In a hand-operated three-jaw chuck, this ring moves all jaws at once. Heights are from the back plate's face, on which it runs.

- It turns on a hub of 139.95 mm, in a pocket of 282 mm diameter whose roof is 16 mm up.
- Three jaws, 120° apart, slide radially above it. Their undersides are at 16.2 mm, and their teeth hang down to 12.2 mm. The teeth are 3.8 mm thick at 8 mm pitch, in rows from about 55 to 140 mm radius when nearly closed.
- The jaws travel 73.5 mm and must stay engaged throughout.
- Two flat hand levers screw to its back, each with two M6 screws, 100 and 126 mm from the axis.
- Input is 60 N m by hand; each jaw presses with up to 1.3 kN. The jaws must not slacken when the levers are let go.
- Grease, heat and some welding dust get in.
- Quantity: 600 a year.

An 8 mm spiral follows from the jaws' pitch. Even at its inner end the slope is only 8 / (2π x 78) = 0.016, or 0.9°, far below friction, so the chuck holds itself.

The ridge is 3.8 mm wide and leaves a 4.2 mm groove for the 3.8 mm teeth. It runs 7⅓ turns from radius 78 to 137 mm, so with the jaws fully out it still pulls two of them inwards by two teeth each, and the third by one. That one tooth, 18 mm wide, is enough: 1.3 kN at its very tip bends it with 1300 x 4 / (18 x 3.8² / 6) = 120 MPa. It stands 4 mm high, with 0.3 mm left above and below the teeth.

The ring under it is 11.8 mm thick, 140 mm in the bore and 280 mm outside. That takes M6 threads 7.5 mm deep from the back without breaking into the groove. It has 0.1 mm of air at the back plate and at the roof.

A C45 ring is cut from plate, turned, and the spiral milled. The spiral is induction hardened against wear, then faces and bore are ground, because hardening moves them.

CAD program (CadQuery, mm):

```python
"""Scroll; z = 0 lies 8 mm below the back plate's face."""

from math import cos, radians, sin
import cadquery as cq

PITCH = {3: 0.5, 4: 0.7, 5: 0.8, 6: 1, 8: 1.25, 10: 1.5, 12: 1.75}  # ISO 261 coarse
LEAD_IN = 0.5
BACK_TOP = 8
CHUCK_HUB = 140
POCKET_TOP = 24
SCROLL_PLAY = 0.1
SCROLL_D, SCROLL_FLOOR, SCROLL_PITCH, RIDGE_W, RIDGE_FROM, RIDGE_ARCS, ARC_ANGLE = 280, 19.9, 8, 3.8, 78, 44, 60
SCROLL_BOTTOM, SCROLL_TOP = BACK_TOP + SCROLL_PLAY, POCKET_TOP - SCROLL_PLAY
LEVER_SCREWS = (100, 126)
LEVER_TAP = 7.5


def polar(r, angle):
    return r * cos(radians(angle)), r * sin(radians(angle))


def drill_depth(d, thread):
    return thread + 2 * PITCH[d]


def tapped(body, d, face, depth, at):
    """Blind threads from a face; a negative depth goes down."""
    core = round(d - PITCH[d] + 0.01, 1)
    drilled = drill_depth(d, abs(depth)) * (1 if depth > 0 else -1)
    start = cq.Workplane("XY", origin=(0, 0, face)).pushPoints(at)
    return body.cut(start.circle(d / 2).extrude(depth)).cut(start.circle(core / 2).extrude(drilled))


def spiral(angle, aside=0):
    return polar(RIDGE_FROM + aside + SCROLL_PITCH * angle / 360, angle)


def nose(angle, way):
    (x, y), (dx, dy) = spiral(angle), polar(RIDGE_W / 2, angle + way * 90)
    return x + dx, y + dy


def scroll_ridge():
    """The spiral as a band with round ends, in arcs of a sixth of a turn."""
    last = RIDGE_ARCS * ARC_ANGLE
    inner, outer = -RIDGE_W / 2, RIDGE_W / 2
    ridge = cq.Workplane("XY", origin=(0, 0, SCROLL_FLOOR)).moveTo(*spiral(0, inner))
    for k in range(RIDGE_ARCS):
        ridge = ridge.threePointArc(spiral((k + 0.5) * ARC_ANGLE, inner), spiral((k + 1) * ARC_ANGLE, inner))
    ridge = ridge.threePointArc(nose(last, 1), spiral(last, outer))
    for k in reversed(range(RIDGE_ARCS)):
        ridge = ridge.threePointArc(spiral((k + 0.5) * ARC_ANGLE, outer), spiral(k * ARC_ANGLE, outer))
    ridge = ridge.threePointArc(nose(0, -1), spiral(0, inner))
    return ridge.close().extrude(SCROLL_TOP - SCROLL_FLOOR)


LEVER_HOLES = [(way * r, 0) for way in (1, -1) for r in LEVER_SCREWS]

# The ring under the spiral
scroll = (
    cq.Workplane("XY", origin=(0, 0, SCROLL_BOTTOM))
    .circle(SCROLL_D / 2)
    .circle(CHUCK_HUB / 2)
    .extrude(SCROLL_FLOOR - SCROLL_BOTTOM)
    .faces("<Z")
    .edges()
    .chamfer(LEAD_IN)
)
scroll = scroll.union(scroll_ridge())
scroll = tapped(scroll, 6, SCROLL_BOTTOM, LEVER_TAP, LEVER_HOLES)

result = scroll
```
